Two swinging armrests of a chair scale turn in split bearings under the seat, and this cover is the lower half. It closes against a carrier whose flat underside passes through the pivot axis and measures 330 x 76 mm there, with M6 threads 82 and 156 mm from the middle, 29 mm before and behind the axis. On each side two bushes, 30 mm across and 28 long with 36 mm flanges, flank a stop lever centred at 132 mm. Next to the lever, the lower half of each bush has a tab, 20 mm wide and 2.5 thick, that reaches 27.6 mm below the axis; the cover's floor must keep it from turning. The lever is 8 mm thick and 60 long, with lugs 14 wide, and swings 100°; in both end positions a lug must come to rest on the cover. Handle tubes cross at 52 mm from the middle and need half of a 35 mm bore. With 750 N on an armrest, the outer bush presses down with 3.2 kN, and the lug presses square to its side with 4.4 kN. 3,000 a year.

The bearings are split on their axis, so every seat in the cover is a half round that opens upwards. A plain two-part die can cast them, in A380; only drilling the screw holes and powder coating follow.

The cover is a tray 32 mm deep with 4 mm walls. Cross ribs, cut to the bushes' outline, form the saddles, two under each bush, so that the load spreads along it. Between them stands a wedge for the stop lever. A lug lies flat on one flank with the arm down and on the other with the arm swung back, so the contact is a face and not an edge.

Bush and lug together pull the cover down with about 6 kN on a side. The lug's share of that is 2.8 kN, since it leans at 50°. Of the four M6 screws there, the outer two carry most, about 2.4 kN each on average. But the lug bears in front of the axis and also tips the cover, with 4.4 kN x 24 mm = 106 N m. Over the 58 mm between the screw rows that adds 1.8 kN at the front, 1.2 kN of it on the outer screw. This one therefore carries about 3.65 kN, or 182 MPa, which a screw of class 8.8 bears easily. They pass through full-height bosses, so that tightening doesn't bend the floor. The handle tubes' half bores run out at front and back.

The model, in FreeCAD:

```python
"""Carrier cover, in the chair's frame: z = 0 is the floor, the front is at -y, and the pivot axis runs along x at y = 150, z = 453."""

from math import cos, radians, sin, tan

import FreeCAD as App
import Part
from FreeCAD import Vector

DRAFT = 2
CAST_WALL, CAST_RIB = 4, 3
CLEAR = {4: 4.5, 6: 6.6, 8: 9}
SIDES = (-1, 1)
AXIS_Y, AXIS_Z, CARRIER_H = 150, 453, 32
WING_X, WING_HALF, WAIST_X = 165, 38, 106
COVER_BOLTS = [(s * x, AXIS_Y + t * 29) for s in SIDES for x in (82, 156) for t in SIDES]
STOP_X, ARM_LIFT = 132, 100
LEVER_L, LEVER_W, LEVER_HUB, LEVER_T = 60, 14, 36, 8
BUSH_D = 30
BUSH_L = 28
BUSH_FLANGE_T = 4.5
BUSH_GAP = LEVER_T / 2 + 0.3
HANDLE_D = 32
SOCKET_X = 52
SOCKET_D = HANDLE_D + 3


def prism(points, along):
    """The polygon through the points, extruded by a vector."""
    return Part.Face(Part.makePolygon(points + points[:1])).extrude(along)


def drafted(length, width, r, z0, z1, edge):
    """A rounded block that narrows from z0 down to z1, where its edge is rounded."""
    h = z0 - z1
    inset = h * tan(radians(DRAFT))
    x, y = length / 2, width / 2
    lengthwise = prism(
        [
            Vector(r - x, AXIS_Y - y, z0),
            Vector(r - x, AXIS_Y + y, z0),
            Vector(r - x, AXIS_Y + y - inset, z1),
            Vector(r - x, AXIS_Y - y + inset, z1),
        ],
        Vector(length - 2 * r, 0, 0),
    )
    crosswise = prism(
        [
            Vector(-x, AXIS_Y + r - y, z0),
            Vector(x, AXIS_Y + r - y, z0),
            Vector(x - inset, AXIS_Y + r - y, z1),
            Vector(inset - x, AXIS_Y + r - y, z1),
        ],
        Vector(0, width - 2 * r, 0),
    )
    corners = [
        Part.makeCone(r - inset, r, h, Vector(s * (x - r), AXIS_Y + t * (y - r), z1))
        for s in SIDES
        for t in SIDES
    ]
    block = lengthwise.multiFuse([crosswise] + corners).removeSplitter().Solids[0]
    end = min(block.Faces, key=lambda face: face.CenterOfMass.z)
    return block.makeFillet(edge, end.Edges)


def rib(x, half, tip, root, t=CAST_RIB, draft=1.5):
    """A rib across the cover at x, t thick at its tip."""
    foot = t / 2 + abs(root - tip) * tan(radians(draft))
    section = [(-t / 2, tip), (t / 2, tip), (foot, root), (-foot, root)]
    return prism([Vector(x + dx, AXIS_Y - half, z) for dx, z in section], Vector(0, 2 * half, 0))


def boss(at, d, tip, root, draft=DRAFT):
    """A round boss, d across at its tip."""
    h = tip - root
    base = Vector(*at, root)
    cone = Part.makeCone(d / 2 + h * tan(radians(draft)), d / 2, h, base)
    # the seam goes into the side wall, so that it leaves no edge on the boss
    return cone.rotated(base, Vector(0, 0, 1), 90 if at[1] > AXIS_Y else -90)


def both_sides(line):
    return [(-x, z) for x, z in reversed(line)] + line


def pivot_fittings():
    """Saddles, bosses and arm stops."""
    tip, root, lean = AXIS_Z + 2, AXIS_Z - CARRIER_H, radians(ARM_LIFT / 2)
    saddle = BUSH_GAP + BUSH_FLANGE_T + 2.2
    saddles = [(82, CAST_RIB), (WAIST_X - 2.5, 5), (STOP_X - saddle, CAST_RIB), (STOP_X + saddle, CAST_RIB), (WING_X - 5, 3.5)]
    parts = [rib(s * x, WING_HALF - 2, tip, root, t) for s in SIDES for x, t in saddles]
    parts += [boss(at, 14, tip, root) for at in COVER_BOLTS]
    # a lug of the stop lever lies flat on one flank of the wedge when the arm is down, and on the other when it is up
    flank = [(r * cos(lean) - LEVER_W / 2 * sin(lean), r * sin(lean) + LEVER_W / 2 * cos(lean)) for r in (LEVER_HUB / 2 + 1.5, LEVER_L / 2 + 4)]
    for s in SIDES:
        wedge = prism(
            [Vector(s * STOP_X - 6, AXIS_Y + y, AXIS_Z - z) for y, z in both_sides(flank)],
            Vector(12, 0, 0),
        )
        parts.append(wedge.common(rib(s * STOP_X, 50, AXIS_Z - LEVER_HUB / 2, root, LEVER_T - 1.5, 3)))
    return parts


def pivot_seats():
    """The room that the tubes and bushes take between carrier and cover."""
    seats = [
        Part.makeCylinder(SOCKET_D / 2, 100, Vector(s * SOCKET_X, AXIS_Y - 50, AXIS_Z), Vector(0, 1, 0))
        for s in SIDES
    ]
    bush = Part.makeCone(BUSH_D / 2, BUSH_D / 2 - 0.4, BUSH_L + 1, Vector(0, 0, 0), Vector(1, 0, 0))
    for s in SIDES:
        for t in SIDES:
            turned = bush.rotated(Vector(0, 0, 0), Vector(0, 0, 1), 0 if t > 0 else 180)
            seats.append(turned.translated(Vector(s * STOP_X + t * BUSH_GAP, AXIS_Y, AXIS_Z)))
    return seats


bottom, outline = AXIS_Z - CARRIER_H, (2 * WING_X, 2 * WING_HALF)

room = drafted(outline[0] - 2 * CAST_WALL, outline[1] - 2 * CAST_WALL, 6, AXIS_Z + 1, bottom + CAST_WALL, edge=1.5)
for part in pivot_fittings():
    room = room.cut(part)
for x in (-20, 20):
    room = room.cut(rib(x, 50, AXIS_Z + 2, bottom))

cover = drafted(*outline, 10, AXIS_Z, bottom, edge=2).cut(room)
for seat in pivot_seats():
    cover = cover.cut(seat)

for at in COVER_BOLTS:
    cover = cover.cut(Part.makeCylinder(CLEAR[6] / 2, CARRIER_H, Vector(*at, bottom)))

result = cover.removeSplitter()
Part.show(result)
```
